Under a 1.5 mm steel bench sheet, five of these stiffeners lie 200 mm apart and pass the weight of a 150 kg electrolyser stack to the frame; at worst one of them takes all 1500 N midway between two bearers. The bearers cross beneath, 40 mm wide, with their middles at x 0, 280 and 560 and their tops 32 mm below the sheet, and an end rail at the same level covers x 635 to 675. The bench's folded rim leaves room from x -73 to +693, and yearly need is 200.

The gap of 32 between sheet and bearers sets the height, and a stock box section of 32 x 32 x 2 fills it. It needs only two square saw cuts, then welding to the sheet and powder coating with it.

With 1500 N midway over a 280 span, the bending moment is 105 N m. The section's modulus is about 2150 mm³, so the stress is 49 MPa and the sag 0.1 mm. S235 is ample.

The bar is 656 long, from x -8 to +648. That gives it 28 of bearing on the first bearer, the full width of the next two, and 13 on the end rail, so no end hangs free where a stack might be set down. Being closed, the section also resists twisting when the load stands off its middle.

The model, in build123d:

```python
"""Deck bar, about its own middle, which lies at x 320 from the middle of the first bearer."""

from build123d import *

X = Vector(1, 0, 0)
Z = Vector(0, 0, 1)
ORIGIN = Vector(0, 0, 0)
SHEET = 1.5
TUBE = 40
TUBE_WALL = 3
BENCH_EDGE = 33.5
DECK_BAR = BENCH_EDGE - SHEET
DECK_BAR_LENGTH = 656  # over all three bearers of the frame


def plane_at(origin, way=Z, x=None):
    """The plane at origin that faces that way; on an upright one, y is up."""
    if x is None:
        x = X if abs(way.Z) > 0.99 else Z.cross(way)
    return Plane(Vector(origin), x_dir=x, z_dir=way)


def midplane(sketch, half, mode=Mode.ADD):
    """Extrudes a sketch this far to both sides."""
    way = sketch.faces()[0].normal_at()
    return extrude(Pos(way * -half) * sketch, 2 * half, dir=way, mode=mode)


def box_tube(length, way, width=TUBE, height=TUBE, wall=TUBE_WALL):
    """Box section about its middle; width lies level, and along x on a post."""
    with BuildSketch(plane_at(ORIGIN, way)) as section:
        RectangleRounded(width, height, 1.5 * wall)
        RectangleRounded(width - 2 * wall, height - 2 * wall, 0.5 * wall, mode=Mode.SUBTRACT)
    midplane(section.sketch, length / 2)


def plain_tube(length, way, *section):
    with BuildPart() as tube:
        box_tube(length, way, *section)
    return tube.part


result = plain_tube(DECK_BAR_LENGTH, X, DECK_BAR, DECK_BAR, 2)
```
